This is the last link of a robot finger, the rigid core behind the soft fingertip. Datum: the joint axis, with distances toward the tip.

- The link before it has two round ears of 5.5 mm radius, 12.2 mm apart inside, with a 3 mm pin. Its back wall ends 0.15 mm short of the axis.
- Two flanged bearings, 3 × 7 × 2 mm with a flange of 8.1 × 0.5 mm, each with a 0.1 mm shim against the ear.
- Between the bearings sit a 13 mm pulley and a spacer, together 7.6 mm wide. The pulley's flat, 11 mm long and 5.7 mm from the axis, must drive the link.
- A touch sensor of 8.6 × 6.9 × 0.5 mm, centred 16.85 mm out. Its 0.8 mm wire arrives 3.1 mm to the right of the middle, seen from the palm side with the tip up.
- A bonded soft pad, at least 4 mm thick along the sensor's middle line.

The joint bends 80°. The tip pushes with 9 N, 18 mm out. The finger is 15.7 mm wide and 17 mm thick here. Quantity: 800 a year.

A tongue between the ears leaves room for bearings and pulley in a finger only 15.7 mm wide. The tongue is 11.8 mm wide over two 2 mm cheeks. One bore of 6.99 mm runs through both, so the bearings line up. The flange recesses are 0.4 mm deep; each flange stands 0.1 mm proud and the shim fills the gap to the ear.

The slot between the cheeks ends in a wall 5.7 mm from the axis. The pulley's flat bears on it and turns the link with no key. At 9 N × 18 mm = 0.16 N·m this is lightly loaded, so 6061 is enough, milled and anodised.

Beyond the wall the palm side drops to 2.5 mm from the middle plane, which gives the pad its thickness. A pocket 0.5 mm deep sets the sensor flush, and a 1.6 mm slot brings its wire through the wall. The back wall starts 0.15 mm past the axis and leaves a 0.3 mm seam, which closes and stops the finger bending backward.

The model, in build123d:

```python
"""Tip segment."""

import functools
import math
from bisect import bisect
from itertools import accumulate
from build123d import *

TIP_L = 27
PRESS = 0.01
CORNER = 1.6  # inside corners, for a 3 mm cutter
BEARING_D = 7
BEARING_RIM_W = 0.5
BEARING_SEAT_D, BEARING_RECESS_D = round(BEARING_D - PRESS, 2), 8.4
SLOT = 3.9
TONGUE = 5.9
EAR_R, SEAM, RELIEF = 5.5, 0.15, 0.7  # relief: behind each ear, for the cutter's radius at the ear's foot, on the link before
LUG_Z = 5.7
LUG_END = 9.5
PULLEY_FLOOR = -6.8
WIRE_X = -3.1
WIRE_SLOT = 1.6
SENSOR_W, SENSOR_Z, SENSOR_T = 9, (13, 20.5), 0.5  # tactile array
PAD_SEAT = 2.5
FINGER_W, FINGER_T, FINGER_FORM = (16.6, 16.1, 15.7), 8.5, (4.5, 0.16)  # widths at the three joints; half thickness
TIP_TAPER = [  # share of the length, of the width, of the back and of the palm side; share of the fullness over an ellipse
    (-0.25, 1, 1, 1, 1), (0, 1, 1, 1, 1), (0.3, 0.99, 0.99, 1, 0.95), (0.48, 0.96, 0.94, 0.98, 0.7), (0.64, 0.91, 0.87, 0.91, 0.45), (0.8, 0.8, 0.74, 0.76, 0.25),
    (0.9, 0.65, 0.58, 0.6, 0.12), (0.965, 0.42, 0.37, 0.38, 0.05), (0.992, 0.21, 0.19, 0.19, 0), (1, 0.07, 0.06, 0.06, 0)]
ADD, CUT, KEEP = Mode.ADD, Mode.SUBTRACT, Mode.INTERSECT
X, Y, Z = Vector(1, 0, 0), Vector(0, 1, 0), Vector(0, 0, 1)


def outline(corners):
    """A sketch through corners (u, v) or (u, v, radius)."""
    spots, runs = [Vector(c[0], c[1]) for c in corners], []
    for k, corner in enumerate(corners):
        here = spots[k]
        back, on = (spots[k - 1] - here).normalized(), (spots[(k + 1) % len(spots)] - here).normalized()
        half = math.radians(back.get_angle(on)) / 2
        if len(corner) > 2 and corner[2] and half < 1.57:
            r = corner[2]
            runs.append([here + back * (r / math.tan(half)), here + (back + on).normalized() * (r / math.sin(half) - r), here + on * (r / math.tan(half))])
        else:
            runs.append([here])
    edges = []
    for run, following in zip(runs, runs[1:] + runs[:1]):
        if len(run) == 3:
            edges.append(Edge.make_three_point_arc(*run))
        if (following[0] - run[-1]).length > 1e-6:
            edges.append(Edge.make_line(run[-1], following[0]))
    return Face(Wire(edges))


def rect(u0, v0, u1, v1, r=0):
    return outline([(u0, v0, r), (u1, v0, r), (u1, v1, r), (u0, v1, r)])


def slab(axis, start, end, sketch, mode=ADD):
    """Extrudes a sketch along "x" (drawn in y, z), "y" (x, z) or "z" (x, y)."""
    plane, way = {"x": (Plane.YZ.offset(start), X), "y": (Plane.XZ.offset(-start), Y), "z": (Plane.XY.offset(start), Z)}[axis]
    return extrude(plane * sketch, amount=abs(end - start), dir=way * math.copysign(1, end - start), mode=mode)


def turned(corners, at=(0, 0, 0), along=Z, mode=ADD):
    """Revolves corners (radius, height) about an axis."""
    return revolve(Plane(at, z_dir=along).location * (Plane.XZ * outline(corners)), Axis(at, along), mode=mode)


def hole(at, along, d, depth, lead=0, point=False):
    """A hole from a face, with a lead-in chamfer, and the drill's point if it is blind."""
    r = d / 2
    mouth = [(0, 0), (r + lead, 0), (r, lead)] if lead else [(0, 0), (r, 0)]
    turned([*mouth, (r, depth), (0, depth + 0.182 * d * point)], at, along, CUT)


def section(z, x0, x1, back, palm, n, crown, mid=0, side=0, count=20, relief=None):
    """The outline at height z, widest at y = mid. side -1 or 1: only the back or the palm half."""
    edges = []
    for high, bow in ((palm - mid, 0), (back - mid, crown)):
        fine = []
        for k in range(401):
            t = math.copysign(abs(math.cos(k * math.pi / 400)) ** (2 / n), 200 - k) if k != 200 else 0
            rise = math.sin(k * math.pi / 400) ** (2 / n) * (1 - bow * t * t) if 0 < k < 400 else 0
            fine.append(Vector((x0 + x1) / 2 + t * (x1 - x0) / 2, mid + high * rise, z))
        run = [0, *accumulate((b - a).length for a, b in zip(fine, fine[1:]))]
        spots = [(bisect(run, s := run[-1] * k / count) - 1, s) for k in range(1, count)]
        points = [fine[0], *(fine[i] + (fine[i + 1] - fine[i]) * ((s - run[i]) / (run[i + 1] - run[i])) for i, s in spots), fine[-1]]
        if relief:
            points = [p + Y * relief(p.X, z, math.copysign(1, high)) for p in points]
        ways = [Y * math.copysign(run[-1] / count, way * high) for way in (1, -1)]
        edges.append(Edge.make_spline(points, ways, parameters=list(range(count + 1)), scale=False))
    return Wire([edges[side < 0], Edge.make_line((x0, mid, z), (x1, mid, z))] if side else edges)


def even(rows, count):
    """Rows at even steps, on curves that pass through the given ones and never overshoot them."""
    steps = [math.hypot(b[0] - a[0], max(abs(v - u) for u, v in zip(a[1:5], b[1:5]))) for a, b in zip(rows, rows[1:])]
    rates = [[(v - u) / h for u, v in zip(a, b)] for a, b, h in zip(rows, rows[1:], steps)]
    slopes = [rates[0], *([2 * p * q / (p + q) if p * q > 0 else 0 for p, q in zip(a, b)] for a, b in zip(rates, rates[1:])), rates[-1]]
    out = []
    for i in range(count):
        s, k = i * sum(steps) / (count - 1), 0
        while k < len(steps) - 1 and s > steps[k]:
            s, k = s - steps[k], k + 1
        t, h = s / steps[k], steps[k]
        out.append([(1 + 2 * t) * (1 - t) ** 2 * a + t * (1 - t) ** 2 * h * p + t * t * (3 - 2 * t) * b + t * t * (t - 1) * h * q for a, b, p, q in zip(rows[k], rows[k + 1], slopes[k], slopes[k + 1])])
    return out


def skin(rows, sections, wall=0, **form):
    """A smooth solid along z through the rows; with wall, the room inside it."""
    rows = [(z, x0 + wall, x1 - wall, back + wall, palm - wall, n, crown) for z, x0, x1, back, palm, n, crown in rows]
    return Solid.make_loft([section(*row, **form) for row in even(rows, sections)])


@functools.cache
def tip_skin(length, width, thick, form):
    return skin([(z * length, -w * width / 2, w * width / 2, -b * thick, p * thick, 2 + f * (form[0] - 2), f * form[1]) for z, w, b, p, f in TIP_TAPER], 22)


TIP_SKIN = (TIP_L, FINGER_W[2], FINGER_T, FINGER_FORM)
ROOT_SIDE = [(-12, SEAM), (-EAR_R, SEAM), (-EAR_R, -EAR_R, EAR_R), (EAR_R, -EAR_R, EAR_R)]


def bearing_seats(way, half, at=(0, 0, 0)):
    """One bore through both cheeks, and a recess in each for the bearing's flange."""
    hole(Vector(at) + way * half, -way, BEARING_SEAT_D, 2 * half)
    for s in (-1, 1):
        hole(Vector(at) + way * s * half, way * -s, BEARING_RECESS_D, BEARING_RIM_W - 0.1)


def tongue(ear=EAR_R):
    """Narrows a segment's root to go between the ears of the link below."""
    clear, back = ear + 0.2, ear + RELIEF
    for s in (-1, 1):
        slab("x", s * TONGUE, s * 12, outline([(-back, -9), (12, -9), (12, clear), (-back, clear, back)]), CUT)
    if ear > EAR_R:
        slab("y", -12, -EAR_R, rect(-12, -1, 12, SEAM + CORNER + 1.5) - rect(-TONGUE, SEAM, TONGUE, 12, CORNER), CUT)
    slab("y", PULLEY_FLOOR, 12, outline([(-SLOT, -8), (SLOT, -8), (SLOT, LUG_Z, CORNER), (-SLOT, LUG_Z, CORNER)]), CUT)
    bearing_seats(X, TONGUE)


def wire_slot(floor, end):
    slab("y", floor, 12, rect(WIRE_X - WIRE_SLOT / 2, LUG_Z - 2.5, WIRE_X + WIRE_SLOT / 2, end), CUT)


def pad_seat(length, seat):
    """The line between a tip and its pad, from the palm side to the nail."""
    return [(EAR_R, LUG_END, 2), (seat, SENSOR_Z[0] - 0.9, 2), (seat, length - 3.7 - seat / 2, 3), (-12, length + 2.3)]


form = TIP_SKIN
seat = PAD_SEAT
ear = EAR_R

with BuildPart() as tip:
    add(tip_skin(*form))
    slab("x", -12, 12, outline(ROOT_SIDE + pad_seat(form[0], seat)), KEEP)
    tongue(ear)
    slab("y", seat - SENSOR_T, 12, rect(-SENSOR_W / 2, SENSOR_Z[0], SENSOR_W / 2, SENSOR_Z[1], CORNER), CUT)
    wire_slot(seat - SENSOR_T, SENSOR_Z[0] + 2)

result = tip.part
```
